An intermediate gear in the robot's wrist needs something fixed to turn on. With z pointing out of the gear room, its floor is at z = 5. A plain 10 mm hole runs from there through the aluminium casting to z = -10. A cover plate closes the room at z = 12.5.

The gear has a 10 × 19 × 5 ball bearing in it, from z = 6 to 11, and the gear's own rear face is at z = 6 too, so it must stay off the floor. The bearing's inner ring stands still.

At peak torque both neighbouring gears push the same way, about 370 N in all, and the direction reverses. It runs in grease and should never need attention. 400 a year.

The cover plate leaves only 1.5 mm above the bearing, too little for a screw head, so the post is pressed in. Its shank is 10.03 in the 10 mm hole and 12 long, which holds against a load that reverses.

A collar 12.5 across and 1 thick sits on the floor. It sets the bearing at z = 6 and so keeps the gear 1 mm clear. It is small enough to touch only the bearing's inner ring.

The journal is 10 mm and ends at z = 11, 1.5 below the plate. Bending is slight: 370 N at 3.5 mm from the floor gives 13 MPa.

Strength would allow almost any steel. I take 16MnCr5, turned and case hardened, so that both fits can be ground and the ring can be pressed on without scoring its seat.

The model, in build123d:

```python
"""Idler post."""

import math
from build123d import *

TIGHT = 0.03


def broken(profile):
    """A half section (r, z), with the corners that carry a third number chamfered by it."""
    points = []
    for k, (r, z, *edge) in enumerate(profile):
        for other in (profile[k - 1], profile[(k + 1) % len(profile)]) if edge else ():
            step = edge[0] / math.dist((r, z), other[:2])
            points.append((r + (other[0] - r) * step, z + (other[1] - z) * step))
        points += [] if edge else [(r, z)]
    return points


def outline(points, radius=0):
    """A polygon with rounded corners; a third number gives a corner its own radius."""
    area = sum(a[0] * b[1] - a[1] * b[0] for a, b in zip(points, points[1:] + points[:1]))
    with BuildSketch() as sketch:
        Polygon(*[p[:2] for p in points][:: 1 if area > 0 else -1], align=None)
        for x, y, *own in points:
            if own or radius:
                fillet(sketch.vertices().sort_by_distance((x, y, 0))[0], own[0] if own else radius)
    return sketch.sketch


def section(profile):
    return Plane.XZ * outline(broken(profile))


IDLER_POST = [(0, -7), (5 + TIGHT / 2, -7, 0.5), (5 + TIGHT / 2, 5), (6.25, 5), (6.25, 6), (5, 6), (5, 11, 0.3), (0, 11)]

with BuildPart() as post:
    revolve(section(IDLER_POST), Axis.Z)

result = post.part
```
